Each of the two strainers in a washbasin has a threaded neck that passes down through the basin floor. This nut pulls the strainer down on a rubber gasket under the floor.

Heights run downward from the lower face of the steel washer, on which the nut bears:
- Neck: stainless 303, M45 × 1.5, with full thread from 2 to 13.5 mm down. The neck ends at 14.5 mm.
- Below it a plain 38.1 mm tail continues. The plumber's slip joint uses it from 14.5 mm on, so the nut stays above that.
- Washer: 60 mm outside, 45.4 mm bore, 2 mm thick.
- Clamping force: about 1 kN, to squeeze the gasket from 3 to 2.5 mm.
- Tightened from below with a spanner; must come undone after years in damp air.

Yearly need: 300.

Stainless on stainless threads tend to gall, and this joint must come undone, so the nut is brass C360. It also turns easily, and 300 a year is lathe work.

The nut is 10 mm high. The first 2 mm lie over the neck's thread relief, so 8 mm engage, a little over five turns, which is ample for 1 kN. Its lower end stays 4.5 mm above the end of the neck, clear of the slip joint.

A 3 mm flange of 60 mm diameter covers the whole washer and spreads the clamp over the gasket. Below it the nut is milled to a hexagon 52 mm across flats. Its corners come to 60 mm, so it fits the same bar as the flange, and 3.5 mm of wall remains outside the thread at the flats.

CAD program (OpenSCAD, mm):

```openscad
// Drain nut.

$fn = 96;

neck_d = 45;
washer_d = 60;
locknut_af = 52;
locknut_h = 10;
locknut_flange = 3;

eps = 0.01;

module around_hex() {
    translate([0, 0, -locknut_flange - locknut_h])
        linear_extrude(locknut_h)
            difference() {
                circle(r = washer_d);
                circle(d = locknut_af / cos(30), $fn = 6);
            }
}

module nut() {
    difference() {
        translate([0, 0, -locknut_h])
            cylinder(d = washer_d, h = locknut_h);
        translate([0, 0, -locknut_h - eps])
            cylinder(d = neck_d, h = locknut_h + 2 * eps);
        around_hex();
    }
}

nut();
```
